A gas-loaded cylinder that balances a robot's link arm has a honed 56 mm bore and a 36 mm rod, whose square end has an M20 thread on its axis. Oil at up to 250 bar stands on the rod side only, the other side breathes air, and the piston travels about 225 mm back and forth with every lift. It must seal against bore and rod and stay on the rod; the yearly need is 1,000.

The oil pushes the piston off the rod with 25 MPa × 1,445 mm² = 36 kN, so an M20 screw from the air side holds it. The screw's head bears on a 16 mm floor, which sees 36,000 / (π × 30 × 16) = 24 MPa in shear.

The rod's end sits 14 mm deep in a 36.04 mm recess, which centres it. A groove in that recess takes a 36 x 2 O-ring and keeps oil from the screw.

The outside is 55.8 mm, 0.2 mm under the bore, with one groove of 45 mm diameter and 4.2 mm width for a standard piston seal. This groove lies beside the solid floor and the O-ring's lies further on, so the wall round the recess is never thinner than 8 mm. The thinnest section, 6.6 mm, runs aslant from the seal groove's corner to the recess's; even with all 36 kN on it, it sees 36,000 / (π × 40.5 × 6.6) = 43 MPa, which is little for ductile iron.

Ductile iron slides well on a honed steel bore if the piston touches it. The part is 30 mm long and turned from continuously cast bar.

The part in CadQuery (millimetres):

```python
"""Piston."""

import cadquery as cq

LEAD_IN, GROOVE_EDGE = 0.5, 0.3
SLIP, REGISTER = 0.04, 0.2  # play on the diameter: of the rod in its recess, and of the piston in the bore
CLEAR = {3: 3.4, 4: 4.5, 5: 5.5, 6: 6.6, 8: 9, 10: 11, 12: 13.5, 16: 17.5, 20: 22, 24: 25}

BARREL_BORE = 56
ROD_D = 36
PISTON_LENGTH = 30
PISTON_FLOOR = 16
PISTON_GROOVE, ROD_GROOVE = (45, 7, 11.2), (39.1, 20, 22.8)  # diameter, from, to: ISO 7425-1 piston seal, and the O-ring between rod and piston
PISTON_D = BARREL_BORE - REGISTER

d, low, high = PISTON_GROOVE
seal_groove = (
    cq.Workplane("XY", origin=(0, 0, low))
    .circle(PISTON_D / 2 + 1)
    .circle(d / 2)
    .extrude(high - low)
)

d, low, high = ROD_GROOVE
rod_groove = cq.Workplane("XY", origin=(0, 0, low)).circle(d / 2).extrude(high - low)

piston = (
    cq.Workplane("XY")
    .circle(PISTON_D / 2)
    .extrude(PISTON_LENGTH)
    .cut(seal_groove)
    .edges("%CIRCLE")
    .edges(cq.selectors.RadiusNthSelector(-1))
    .chamfer(GROOVE_EDGE)
    .faces(">Z")
    .workplane(origin=(0, 0, PISTON_LENGTH))
    .cboreHole(CLEAR[20], ROD_D + SLIP, PISTON_LENGTH - PISTON_FLOOR)
)

# lead-ins at both ends of the bolt hole and at the mouth of the rod recess
piston = (
    piston.edges("%CIRCLE")
    .edges(cq.selectors.RadiusNthSelector(0))
    .chamfer(LEAD_IN)
    .faces(">Z")
    .edges(cq.selectors.RadiusNthSelector(0))
    .chamfer(LEAD_IN)
    .cut(rod_groove)
)

result = piston
```
